A heat exchanger core of 0.2 mm folded foil has to be pulled out by hand, washed and pressed back. Protect its two outer sides and give the hands something to grip.

The core is 225.8 mm wide, 75 mm deep and 310 mm long; measure from its middle. The finished cassette may be 234 mm wide. At each end sits a moulded end piece with a tongue 1.6 mm thick, 73.6 mm high and 8 mm long, its outer face 115.9 mm from the middle. Your part should tie the two end pieces together through these tongues.

Foam frames with 10 mm wide rims lie on the front and back, flush with the cassette's sides. They part two air streams, so they need a firm, continuous seat along the edge. The foam is self-adhesive; the core, the end pieces and your part are bonded with sealant. 4,000 a year.

A flat plate would protect the foil but give the foam no seat, so this is a channel. The web takes the grip, and the two flanges turn over the core's front and back edges.

I cut it from 0.6 mm 5052-H32 by laser and bend it twice on the press brake, with an inside radius of one thickness. The alloy bends well and stands washing.

The channel is 75 mm high inside, which fits the core's depth, and 310 mm long, so it ends level with the core against both end pieces. With its outside at 117 mm from the middle, the web stands 3.5 mm clear of the foil, so a squeezing hand doesn't dent the outer fold. The tongues slip into that space with 0.5 mm of sealant against the web.

The flanges are 9 mm wide. They reach 4.9 mm over the core and carry most of the foam's 10 mm rim.

The part in OpenSCAD (millimetres):

```openscad
// Side plate. Shields the foil where the cassette is gripped, ties the end pieces together and carries the foam frames' rims.
// x runs along the core and y through its depth, both from its middle; z = 0 is the web's outer face, 117 from the core's middle, and z runs in towards the core.

$fn = 96;

CORE_L = 310;
CORE_H = 75;
SIDE_T = 0.6;
SIDE_FLANGE = 9;

bend_r = 1.5 * SIDE_T; // at the middle of the sheet

// Upright rectangle on the x axis with its two lower corners rounded
module trough(width, height, r) {
    hull() {
        for (side = [-1, 1])
            translate([side * (width / 2 - r), r])
                circle(r);
        translate([-width / 2, r])
            square([width, height - r]);
    }
}

rotate([90, 0, 90])
    linear_extrude(CORE_L, center = true)
        difference() {
            trough(CORE_H + 2 * SIDE_T, SIDE_FLANGE, bend_r + SIDE_T / 2);
            translate([0, SIDE_T])
                trough(CORE_H, SIDE_FLANGE, bend_r - SIDE_T / 2);
        }
```
